Requirements for the part that closes the top of a burner jet and divides its gas-air mixture into small flames. z = 0 is the floor of the cup it stands in.

- Cup: floor 4 mm thick, tapped M12x1; 18.6 mm inside at the floor, opening to 20.6 mm at its rim, z = 4.8.
- Tube: directly under the cup, tapped M12x1 for 9 mm, 11.1 mm bore. The cup jams on its end as a lock nut.
- Heat: 1.46 kW of propane at 13.5 kPa. Keep the load on the flame openings below 35 W/mm².
- Flames must point outward, over the rim, evenly all round.
- Soup falling from above must not drop straight into the tube.
- A pan's 100 N on the cup's rim reaches this part as 0.9 N m at the tube's end.
- It runs at about 300 °C.
- 240,000 a year are needed.

Eight ports of 2.8 mm open 49 mm², so 1.46 kW loads them with 30 W/mm². They are drilled square to a 60° cone and therefore point 30° above level, over the cup's rim. The drill meets a flat-lying surface and does not wander. Between ports the web is 2.6 mm at the mouth and about 0.7 mm at the bore.

The top is a closed 1 mm roof, level with the cup's rim, so falling liquid lands on metal.

A 10 mm M12x1 spigot passes through the cup's 4 mm floor and leaves 6 mm in the tube. Its 9 mm bore keeps the passage wide. At the thread's root, 0.9 mm of wall takes the pan's 0.9 N m at 14 MPa. A relief under the head lets the thread finish cleanly and the head sit flat.

Brass C360 is turned and threaded from bar, then drilled in an indexing jig that spaces the ports alike.

The part in CadQuery (millimetres):

```python
"""Flame spreader."""

from math import cos, radians, sin, tan
import cadquery as cq

tube_m = 12
jet_relief = 1.1
jet_chamfer = 0.7
cup_h = 8.8
cup_floor = 4
spreader_top_d, spreader_d, spreader_slope = 12, 16, 60
port_d, port_count, port_drop, port_depth = 2.8, 8, 1.8, 4.2
spigot_l, spreader_bore, spreader_roof = 10, 9, 1
spreader_h = cup_h - cup_floor


def port_planes():
    """Where the flame ports enter the spreader's flank; each plane's z points out of its port."""
    slope = radians(spreader_slope)
    r = spreader_top_d / 2 + port_drop * cos(slope)
    z = spreader_h - port_drop * sin(slope)
    angles = [radians(360 * (i + 0.5) / port_count) for i in range(port_count)]
    return [
        cq.Plane(
            origin=(r * cos(a), r * sin(a), z),
            xDir=(-sin(a), cos(a), 0),
            normal=(sin(slope) * cos(a), sin(slope) * sin(a), cos(slope)),
        )
        for a in angles
    ]


spigot, c = tube_m / 2, jet_chamfer
skirt = spreader_h - (spreader_d - spreader_top_d) / 2 * tan(radians(spreader_slope))
spreader = (
    cq.Workplane("XZ")
    .polyline([
        (0, -spigot_l), (spigot - c, -spigot_l), (spigot, c - spigot_l), (spigot, -jet_relief), (spigot - c, -jet_relief), (spigot - c, 0),
        (spreader_d / 2, 0), (spreader_d / 2, skirt), (spreader_top_d / 2, spreader_h), (0, spreader_h),
    ])
    .close()
    .revolve(360, (0, 0), (0, 1))
)
bore = (
    cq.Workplane("XY", origin=(0, 0, -spigot_l))
    .circle(spreader_bore / 2)
    .extrude(spigot_l + spreader_h - spreader_roof)
)
spreader = spreader.cut(bore)
for plane in port_planes():
    spreader = spreader.cut(cq.Workplane(plane).circle(port_d / 2).extrude(port_depth, both=True))

result = spreader
```
